When a 630 A contact opens, its arc has to be split and cooled. Three of these plates stand side by side at each break, 2.5 mm apart, in a moulded chamber.

Measure outward from the pole's centre and up or down from the terminals' mid-plane. The moving contacts are two copper bars that end at 36 and together reach 9.5 above and below the mid-plane; they sweep square through the plates and need 3 mm of air. The chamber's grooves are 1.24 wide at the mouth, from 27 to 53 outward, and 16.5 deep below the mid-plane. A pocket goes on down to 22.7 between 27 and 36, and narrows to 1.09 at its foot; the cover has one going up to 22.9 between 44 and 53. For the middle plate the two pockets change ends, and one part must serve all places.

We need 288,000 a year.

The plate has to draw the arc in, so it must be magnetic: DC01 steel, 1 mm thick, blanked from strip and zinc plated. Strip 0.05 over size and 0.008 of zinc a side make 1.07, which leaves only 0.02 at the pocket's foot, so the blanks are tumbled free of burr before plating. At 288,000 a year a blanking die is the obvious tool.

A notch opens toward the contacts, 25 mm high. That leaves 12.5 - 9.5 = 3 mm over the bars and puts the start of the arc inside the steel. From 11.5 mm deep it narrows to a 3 mm root at 15 mm, where the arc is drawn.

Two tabs, 9 mm long, reach 22.5 from the mid-plane, one down at the inner end and one up at the outer end. The notch is symmetric about the mid-plane, so turning the plate over swaps the tabs and suits the middle place. Corners are rounded 0.6.

CAD program (OpenSCAD, mm):

```openscad
// Splitter plate. Its legs straddle the ends of the two contact bars, so that the arc starts inside the notch and is drawn to its root.
// x runs outward from the plate's inner edge, 27 from the pole's centre; y runs up from the terminals' mid-plane.

$fn = 96;

SPLITTER_Y = [27, 53];
SPLITTER_THICK = 1;
SPLITTER_HALF = 16.5;
SPLITTER_TAB = 9;
SPLITTER_TIP = 22.5;
// the notch: the contact bars' ends pass through it, 3 clear
SPLITTER_MOUTH = 12.5;
SPLITTER_KNEE = 38.5;
SPLITTER_ROOT = 42;

// A polygon with all its corners, outer and inner, rounded to one radius.
module outline(corners, radius) {
    offset(r = radius) offset(delta = -radius)
        offset(r = -radius) offset(delta = radius)
            polygon(corners);
}

// The corners of an outline that is symmetric about the x axis.
function both_halves(upper) = concat(
    upper,
    [for (i = [len(upper) - 1 : -1 : 0]) [upper[i][0], -upper[i][1]]]
);

knee = SPLITTER_KNEE - SPLITTER_Y[0];
root = SPLITTER_ROOT - SPLITTER_Y[0];
long = SPLITTER_Y[1] - SPLITTER_Y[0];

notch = both_halves([[0, SPLITTER_MOUTH], [knee, SPLITTER_MOUTH], [root, 1.5]]);
inner_tab = [
    [0, -SPLITTER_TIP],
    [SPLITTER_TAB, -SPLITTER_TIP],
    [SPLITTER_TAB, 0.8 - SPLITTER_HALF],
    [SPLITTER_TAB + 3, -SPLITTER_HALF],
    [long, -SPLITTER_HALF]
];

linear_extrude(height = SPLITTER_THICK, center = true)
    outline(concat(notch, inner_tab, [for (p = inner_tab) [long - p[0], -p[1]]]), 0.6);
```
